- Passes a servo's torque to the shaft of a robot's arm, at equal speed.
- Datum: inner face of the shaft's ball bearing; distances run inward along the shaft.
- Mates with an acetal pinion: module 2.5, 18 teeth, 20 degrees, 8 mm wide, lying from 5.5 to 13.5 mm. Centre distance is 45 mm.
- Shaft: 12 mm, with a flat 5 mm from its axis; a retaining ring sits at 21.5 mm.
- The bearing's inner ring, up to 14.9 mm across, turns with the shaft. Its outer ring stands still.
- Torque: 2 N m in use, both ways, and 4.9 N m if the servo stalls. Play at the hand should stay small.
- Runs dry, indoors. 2,000 a year.

Equal speed at 45 mm centres fixes 18 teeth of module 2.5. What is left to choose is the metal, the hub and the grip on the shaft.

At 2 N m the teeth carry 89 N, about 14 MPa at the root, and 35 MPa at stall. Plastic teeth would bear that, but a plastic bore on a flat would wear and let the hand wobble, and it holds no set screw. I turn the blank from 6061-T6, broach the D bore and hob the teeth. Anodising gives the flanks a hard, smooth face for the acetal.

The hub runs the whole length, 21.3 mm, so the flat bears all along and sees about 13 MPa on average in use, and twice that at its edge. An M4 set screw in the 22 mm hub presses on the same flat and takes up the play. A 14.8 mm nose touches only the bearing's inner ring, with 0.2 mm of end play, and a small lead-in helps the gear onto the shaft.

The model, in CadQuery:

```python
"""Shoulder gear. Its broached bore bears on the shaft's flat from end to end, and a set screw takes up the play.
z runs outward along the shaft from the face that carries the servo; the brief's datum, the bearing's inner face, lies at z = -4."""

import math
import cadquery as cq

HEAVY = 4
HORN_Z = 14.5
MODULE = 2.5
PINION_TEETH = 18
GEAR_W = 8
GEAR_WEB = 3
BACKLASH = 0.2
GEAR_FAR = HORN_Z + GEAR_WEB  # the gears' far face, from the face that carries the servo
SHOULDER_BEARING = (12, 14.9, 15.4, 21, 5)
SHAFT_D = SHOULDER_BEARING[0]
SHAFT_FLAT = 5
HUB_END, GEAR_HUB_D, END_PLAY = -GEAR_FAR - 8, 22, 0.2
SET_SCREW, SET_SCREW_Z = (4, 6), (HUB_END - GEAR_FAR) / 2
SHOULDER_GEAR = ((GEAR_HUB_D, HUB_END, -GEAR_FAR), (MODULE * (PINION_TEETH + 2), -GEAR_FAR, GEAR_W - GEAR_FAR), (GEAR_HUB_D, GEAR_W - GEAR_FAR, -HEAVY - END_PLAY - 1),
                 (SHOULDER_BEARING[1] - 0.1, -HEAVY - END_PLAY - 1, -HEAVY - END_PLAY))  # its nose bears on the inner ring only
GEAR_BORE, GEAR_FLAT, GEAR_LEAD_IN = SHAFT_D + 0.02, SHAFT_FLAT + 0.02, 12.6


def polar(r, angle):
    return (r * math.cos(math.radians(angle)), r * math.sin(math.radians(angle)))


def d_shape(d, flat):
    """A circle with a flat toward -x."""
    half = math.sqrt((d / 2) ** 2 - flat**2)
    return cq.Workplane("XY").moveTo(-flat, -half).threePointArc((d / 2, 0), (-flat, half)).close()


def contour(steps, lead_in=0.4):
    """(radius, z) along stepped diameters, with a chamfer on each corner that stands out."""
    points = []
    for k, (d, z0, z1) in enumerate(steps):
        low = k == 0 or d > steps[k - 1][0]
        high = k == len(steps) - 1 or d > steps[k + 1][0]
        points += [(d / 2 - lead_in, z0), (d / 2, z0 + lead_in)] if low else [(d / 2, z0)]
        points += [(d / 2, z1 - lead_in), (d / 2 - lead_in, z1)] if high else [(d / 2, z1)]
    return points


def turned(steps):
    """Revolves the steps about z."""
    section = [(0, steps[0][1]), *contour(steps), (0, steps[-1][2])]
    return cq.Workplane("XZ").polyline(section).close().revolve(360, (0, 0, 0), (0, 1, 0))


def gear_outline(teeth, z):
    """Involute teeth of 20 degrees, the first one toward +x."""
    pitch, pressure = MODULE * teeth / 2, math.radians(20)
    base, root, tip = pitch * math.cos(pressure), pitch - 1.25 * MODULE, pitch + MODULE

    def flank(r, k, side):
        roll = math.acos(min(base / r, 1))
        half = (math.pi * MODULE - BACKLASH) / (4 * pitch) + math.tan(pressure) - pressure - math.tan(roll) + roll
        return polar(r, 360 * k / teeth + side * math.degrees(half))

    start = max(base, root + 0.5)
    outline = cq.Workplane("XY", origin=(0, 0, z)).moveTo(*flank(root, 0, -1))
    for k in range(teeth):
        if k:
            outline = outline.lineTo(*flank(root, k, -1))
        outline = (
            outline.lineTo(*flank(start, k, -1))
            .threePointArc(flank(pitch, k, -1), flank(tip, k, -1))
            .lineTo(*flank(tip, k, 1))
            .threePointArc(flank(pitch, k, 1), flank(start, k, 1))
            .lineTo(*flank(root, k, 1))
        )
    return outline.close()


blank_d, nose = SHOULDER_GEAR[1][0], SHOULDER_GEAR[-1][2]
gaps = (
    cq.Workplane("XY", origin=(0, 0, -GEAR_FAR))
    .circle(blank_d)
    .extrude(GEAR_W)
    .cut(gear_outline(PINION_TEETH, -GEAR_FAR).extrude(GEAR_W))
)
bore = d_shape(GEAR_BORE, GEAR_FLAT).extrude(HUB_END)
lead_in = cq.Workplane(obj=cq.Solid.makeCone(GEAR_LEAD_IN / 2 - 2, GEAR_LEAD_IN / 2, 2, pnt=cq.Vector(0, 0, nose - 2)))
screw_hole = cq.Workplane("YZ").center(0, SET_SCREW_Z).circle(SET_SCREW[0] / 2).extrude(-GEAR_HUB_D)  # tapped M4

result = turned(SHOULDER_GEAR).cut(gaps).cut(bore).cut(lead_in).cut(screw_hole)
```
